A robot's rear wall is 10 mm thick, too thick for its snap-in main switch, so the switch needs a mounting of its own on the wall's inner face. The switch has a 21 x 15 mm rim and a nominal cut-out of 19.2 x 13 mm, and needs a cut-out 0.2 mm longer in a panel over 1.5 mm thick; it looks out through a 28 x 18 mm window in the wall, with a 2.1 mm pilot hole for a 2.9 mm tapping screw 22 mm to each side of the centre. The robot's floor begins 13 mm below that centre and the wall ends 14 mm above it. Fingers press with about 10 N, indoors, and one piece is needed a year.

Pressing the switch pushes the plate away from the wall, so only its two screws hold it, 44 mm apart. At 10 N the bending moment is at most 5 × 22 = 110 N mm. Beside the cut-out two strips of 5.5 mm remain, and in 2 mm sheet they see 15 MPa, which ABS bears easily.

That settles the thickness at 2 mm, still thin enough for the switch to snap in. Because it is over 1.5 mm, the cut-out is 19.4 x 13 mm. The plate measures 54 x 24 mm, which leaves 1 mm above the floor and 2 mm below the wall's top, and its corners are rounded to 3 mm. Two 3.2 mm holes clear the screws and lie over the wall's pilot holes.

It is flat with only through cuts, so a router with a 2 mm cutter makes it from ABS sheet, and a file then squares the cut-out's four corners for the switch. A laser is ruled out: ABS melts at the cut and gives off poisonous fumes, hydrogen cyanide among them.

The part in build123d (millimetres):

```python
"""Switch plate."""

from build123d import *

CLEAR_D = 3.2
SWITCH_CUT_L, SWITCH_CUT_W = 19.2, 13
SWITCH_CUT_EXTRA = 0.2  # on the length, for its snap wedges in a panel over 1.5 thick
SWITCH_PLATE_L, SWITCH_PLATE_W, SWITCH_PLATE_T, SWITCH_PLATE_R = 54, 24, 2, 3
SWITCH_SCREW_PITCH = 44

with BuildPart() as plate:
    with BuildSketch():
        RectangleRounded(SWITCH_PLATE_L, SWITCH_PLATE_W, SWITCH_PLATE_R)
        Rectangle(SWITCH_CUT_L + SWITCH_CUT_EXTRA, SWITCH_CUT_W, mode=Mode.SUBTRACT)  # the cut-out of a 21 x 15 rocker switch
        with GridLocations(SWITCH_SCREW_PITCH, 0, 2, 1):
            Circle(CLEAR_D / 2, mode=Mode.SUBTRACT)
    extrude(amount=SWITCH_PLATE_T)

result = plate.part
```
